A vacuum chamber's glass door hangs on this part, which joins two hinges to the chamber's right flank. Sizes in mm: x from the centre plane, y from the cabinet's front, z from the bench.

- The flank is at x 120 and reaches from z 235 to 433, with M5 threads at y 15, z 255, 303 and 405. Two 4 mm dowels stand 8 out of it at y 15, z 268 and 420; their distance may stray slightly.
- The hinges seat at y −0.5, centred on z 273 and 445. Their M4 screws enter from the front at x 137.5, z 280, 294, 452 and 466.
- The door weighs 3 kg, its middle 137 from the pins. Venting can push it outward with 135 N, centred on z 346, half of this on the hinges and half on a latch at z 360.
- A cover sheet fills y 0 to 1.9 above z 285 and curves back below this, its inner face reaching y 4.4 at z 238, with openings from x 126.5 outward at z 246 to 301 and 418 to 473. The side cover starts at x 145.2.
- 300 a year, indoors.

The forces are small: with the door open, 29 N × 137/172 pulls the upper hinge with 23 N, and venting behind the shut door, centred 13 below the hinges' middle, puts at most 34 N + 135 N × 13/172 = 44 N on the lower one. What matters is that the hinges stay where they are put, so I mill one solid bar from 6061-T6.

The bar is 240 mm tall and keeps 4 mm behind the cover sheet, and 1.6 mm at its foot, where the sheet curves back. Its top 44 mm stand free above the flank with the upper hinge, whose 23 N, 40 mm above the top M5 screw, bend the bar with under 1 MPa. Only two pads step forward through the openings, to y −0.5, with 4.2 mm radii at their roots. The outer face ends at x 144.5, inside the side cover, so the M5 heads are sunk 9 mm deep.

The lower dowel fits a round 4.02 mm hole, which sets the position. The upper one stands in an upright slot 4.02 mm wide and 6 long. It stops the post from leaning and lets the dowels' distance vary.

The hinge screws get M4 threads 14 mm deep, ample in aluminium for these loads.

CAD program (build123d, mm):

```python
"""Hinge post."""

from build123d import *

X, Y, Z = Vector(1, 0, 0), Vector(0, 1, 0), Vector(0, 0, 1)
SIDES = (-1, 1)  # left, right
CUT = Mode.SUBTRACT
CLEAR = {2: 2.4, 3: 3.4, 4: 4.5, 5: 5.5, 6: 6.6, 8: 9}  # clearance holes
SUNK = {2: 4.5, 3: 6, 4: 8, 5: 10, 6: 11}  # counterbores
PITCH = {2: 0.4, 3: 0.5, 4: 0.7, 5: 0.8, 6: 1, 8: 1.25, 10: 1.5, 12: 1.75, 16: 2}  # coarse threads
RUN_OUT = 3


def at(point, way=Z, x_dir=None):
    """The place at a point whose z axis runs along way."""
    return Plane(origin=point, x_dir=x_dir, z_dir=way).location


BODY_HALF = 120
BODY_Z = 235
BODY_FRONT = 6
RIDGE = 482
DOOR_Z = 359
HINGE_X = 137.5
HINGE_Y = -11
HINGE_PITCH = 172
HINGES = [Pos(HINGE_X, HINGE_Y, DOOR_Z + s * HINGE_PITCH / 2) for s in SIDES]
HINGE_SCREW_Z = (7, 21)
KEEPER_Z = (336, 366)
PAD_X = 127.5
PAD_Y = -0.5
PAD_R = 4.2
PADS = {-1: [KEEPER_Z], 1: [(hinge.position.Z - 25, hinge.position.Z + 26) for hinge in HINGES]}  # z from and to, left and right
POST_X, POST_BACK, POST_SINK, POST_SCREW_Y, POST_SCREW_Z = 144.5, 24, 9, 15, (255, 303, 405)
POST_PIN, POST_PINS = (4, 16), [(POST_SCREW_Y, z) for z in (268, 420)]  # dowels locate the posts on the chamber
POST_SLOT, POST_SLOT_DEPTH = 6, 9  # the upper dowel stands in an upright slot of its own width, so that the dowels' distance may stray
SLIP = 0.02


def rod(d, z0, z1, places=((0, 0),), mode=Mode.ADD):
    with Locations(*[(x, y, (z0 + z1) / 2) for x, y in places]):
        Cylinder(d / 2, abs(z1 - z0), mode=mode)


def drill(d, points, way, depth, mode=CUT):
    with Locations(*[at(point, way) for point in points]):
        rod(d, 0, depth, mode=mode)


def core(d, pitch=None):
    return round(d - (pitch or PITCH[d]) + 0.001, 1)


def tap(d, points, way, depth, pitch=None, run_out=RUN_OUT):
    """Blind threads, with their core holes drilled further."""
    drill(d, points, way, depth)
    drill(core(d, pitch), points, way, depth + run_out * (pitch or PITCH[d]))


def outline(points, r=0):
    with BuildSketch() as sketch:
        with BuildLine():
            Polyline(*points, close=True)
        make_face()
        if r:
            fillet(sketch.vertices(), r)
    return sketch.sketch


def window(u0, u1, v0, v1, r):
    return outline([(u0, v0), (u1, v0), (u1, v1), (u0, v1)], r)


def slots(centre, size, pitch=(0, 0), count=(1, 1), angle=0):
    with BuildSketch() as sketch:
        with Locations(centre), GridLocations(*pitch, *count):
            SlotOverall(*size, rotation=angle)
    return sketch.sketch


def slab(sketch, axis, a, b, mode=Mode.ADD):
    """Extrudes a sketch from a to b along X (drawn in y, z), Y (in x, z) or Z (in x, y)."""
    plane = Plane.YZ.offset(a) if axis == X else Plane.XZ.offset(-a) if axis == Y else Plane.XY.offset(a)
    extrude(plane * sketch, abs(b - a), dir=axis * (1 if b > a else -1), mode=mode)


def door_post(side, holes):
    """A bar on the chamber's flank, clear of the front cover and its welds; its pads have tapped holes of (size, x, z)."""
    screws = [(side * POST_X, POST_SCREW_Y, z) for z in POST_SCREW_Z]
    bar = window(BODY_FRONT, POST_BACK, BODY_Z + 3, RIDGE - 4, 0)
    with BuildSketch(mode=Mode.PRIVATE) as padded:
        add(bar)
        for low, high in PADS[side]:
            add(window(PAD_Y, POST_BACK, low, high, 0))
        fillet(padded.vertices().group_by(Axis.X)[1].sort_by(Axis.Y)[1:-1], PAD_R)
    slab(bar, X, side * BODY_HALF, side * PAD_X)
    slab(padded.sketch, X, side * PAD_X, side * POST_X)
    drill(CLEAR[5], screws, -side * X, POST_X - BODY_HALF)
    drill(SUNK[5], screws, -side * X, POST_SINK)
    drill(POST_PIN[0] + SLIP, [(side * POST_X, *POST_PINS[0])], -side * X, POST_X - BODY_HALF)
    slab(slots(POST_PINS[1], (POST_SLOT, POST_PIN[0] + SLIP), angle=90), X, side * BODY_HALF, side * (BODY_HALF + POST_SLOT_DEPTH), CUT)
    for size, x, z in holes:
        tap(size, [(x, PAD_Y, z)], Y, 3.5 * size)


with BuildPart() as part:
    door_post(1, [(4, HINGE_X, hinge.position.Z + z) for hinge in HINGES for z in HINGE_SCREW_Z])

result = part.part
```
